Please design the bridge over a robot's battery. It carries the socket that the battery plugs into from below, and stops the battery jumping.

Measure from the middle of the battery's top face, which is 204 wide. Two square steel tubes run alongside, their middles 125 out, 30 wide, with their tops 33.5 below the datum; the bridge stands on these. The battery's plug, 16 x 32, rises 70 to one side. The socket has a 30 x 60 base that must sit 6 above the datum, floats by 2, and is held by two M4 screws from below, 24 either side of the plug's middle. A foam pad, 50 x 130, goes under the bridge, centred 28 to the other side, and a 40 mm square motion sensor on top in the middle.

A tray closes the space 36.5 above the datum. A bump can throw the 13 kg battery up with 130 N. Yearly need: 50.

A strip of 2 mm steel, 60 mm wide, bent into a flat-topped bridge, does both jobs. S235 can be welded straight to the steel tubes, and its feet lie 20 mm onto each. The legs stand 3 mm clear of the battery's sides.

The top face is 6 mm above the battery, where the socket needs it. That leaves 4 mm underneath for the foam pad to press on the battery.

If the 130 N acted at one point under the middle of the pad, the strip would see 6.4 N m, or 160 MPa in a section of 60 x 2 mm. The pad spreads it, so the true figure is lower, and the steel yields at 235 MPa.

A window of 22 x 38 mm gives the plug 3 mm all round, more than the socket's float. Two 4.5 mm holes take its screws. Laser and press brake need no tooling.

The part in CadQuery (millimetres):

```python
"""Battery strap. z counts from the floor under the robot: the middle of the battery's top face is at (0, 0, 205.5)."""

import cadquery as cq

CLEAR = {2.5: 2.9, 3: 3.4, 4: 4.5, 5: 5.5, 6: 6.6, 8: 9}
GASKET_GAP = 2
TUBE = 30
BEAM_Y = 125
BEAM_Z = 157
BEAM_TOP = BEAM_Z + TUBE / 2
BEAM_BOTTOM = BEAM_Z - TUBE / 2
PAN_LEG = 80
PAN_T = 2.5
PAN_TOP = BEAM_BOTTOM - PAN_LEG
BATTERY_W = 204
BATTERY_H = 148
BATTERY_Z = PAN_TOP - PAN_T - GASKET_GAP
DOCK_Y = 70
DOCK_WINDOW = (22, 38)
DOCK_HOLE_SPACING = 48
STRAP_T = 2
STRAP_W = 60
STRAP_PAD_GAP = 4
SIDES = (-1, 1)

STRAP_TOP = BATTERY_Z + BATTERY_H + STRAP_PAD_GAP + STRAP_T
DOCK_HOLES = [(0, side * DOCK_HOLE_SPACING / 2) for side in SIDES]

t, y = STRAP_T, BATTERY_W / 2 + 4
half = [
    (y + t / 2, STRAP_TOP),
    (y + t / 2, BEAM_TOP + t),
    (BEAM_Y + 5, BEAM_TOP + t),
    (BEAM_Y + 5, BEAM_TOP),
    (y - t / 2, BEAM_TOP),
    (y - t / 2, STRAP_TOP - t),
]
part = (
    cq.Workplane("YZ")
    .polyline(half + [(-y, z) for y, z in half[::-1]])
    .close()
    .extrude(STRAP_W / 2, both=True)
)

# bends: inside radius of one thickness, outside radius of two
part = part.edges("|X exc (<Z or >Z or <Y or >Y)").fillet(t)
part = part.edges("|X and (<Z or >Z) exc (<Y or >Y)").fillet(2 * t)

window = (
    cq.Workplane("XY", origin=(0, DOCK_Y, STRAP_TOP))
    .rect(*DOCK_WINDOW)
    .extrude(-t)
    .edges("|Z")
    .fillet(3)
)
holes = (
    cq.Workplane("XY", origin=(0, DOCK_Y, STRAP_TOP))
    .pushPoints(DOCK_HOLES)
    .circle(CLEAR[4] / 2)
    .extrude(-t)
)

result = part.cut(window).cut(holes)
```
